Forty-two magnets sit inside this ring, which turns round a motor's stator and closes their magnetic circuit. z is measured backward from the outer face of the module's front plate.

- Magnets: outer faces on 116 mm diameter, bonded in, z 7.2 to 19.2. Each is 7 mm wide, with neighbours of opposite polarity, and gives about 1 T in the air gap.
- Rotor disc: rim of 116.08 mm diameter, z 18 to 23, pressed in from behind; its flange starts at z 23.
- Fixed housing: 126 mm bore.
- A fixed contact block comes within 61.6 mm of the axis.
- Motor leads cross in front, up to z 5.3.
- 7.9 N m peak torque, 900 rpm, dry air.
- Low inertia is wanted.
- 500 a year.

Flux from half of each magnet, 3.5 mm at about 1 T, turns sideways into the wall. With 2.5 mm of steel that makes 1.4 T, below saturation. More wall would add inertia at the largest radius. The outside becomes 121 mm, 2.5 mm clear of the housing and 1.1 mm of the contact block.

The ring turns with its magnets, so its flux hardly changes and it needs no laminations. Plain S355 does, turned from tube on both ends, and blackened against rust.

The 116 mm bore serves both magnets and disc; the disc's rim brings the 0.08 mm of press. The ring runs from z 6.7, 0.5 mm ahead of the magnets and 1.4 mm clear of the leads, to the disc's flange at z 23. Chamfers of 0.3 mm lead the rim in.

The part in FreeCAD (millimetres):

```python
"""Rotor yoke."""

import FreeCAD as App
import Part
from FreeCAD import Vector

LEAD_IN = 0.3
STATOR_OD = 110
STATOR_Z = 7.2
AIR_GAP = 0.5
MAGNET_T = 2.5
YOKE_ID = STATOR_OD + 2 * (AIR_GAP + MAGNET_T)
YOKE_OD = 121
YOKE_Z = STATOR_Z - 0.5
YOKE_END = 23


def ring_section(bore, outside, z0, z1, cut=LEAD_IN):
    """Half section of a turned ring, its four corners chamfered."""
    r0, r1 = bore / 2, outside / 2
    points = [
        (r0 + cut, z0),
        (r1 - cut, z0),
        (r1, z0 + cut),
        (r1, z1 - cut),
        (r1 - cut, z1),
        (r0 + cut, z1),
        (r0, z1 - cut),
        (r0, z0 + cut),
    ]
    corners = [Vector(r, 0, z) for r, z in points]
    return Part.Face(Part.makePolygon(corners + corners[:1]))


yoke = ring_section(YOKE_ID, YOKE_OD, YOKE_Z, YOKE_END).revolve(Vector(0, 0, 0), Vector(0, 0, 1), 360)

result = yoke
Part.show(result)
```
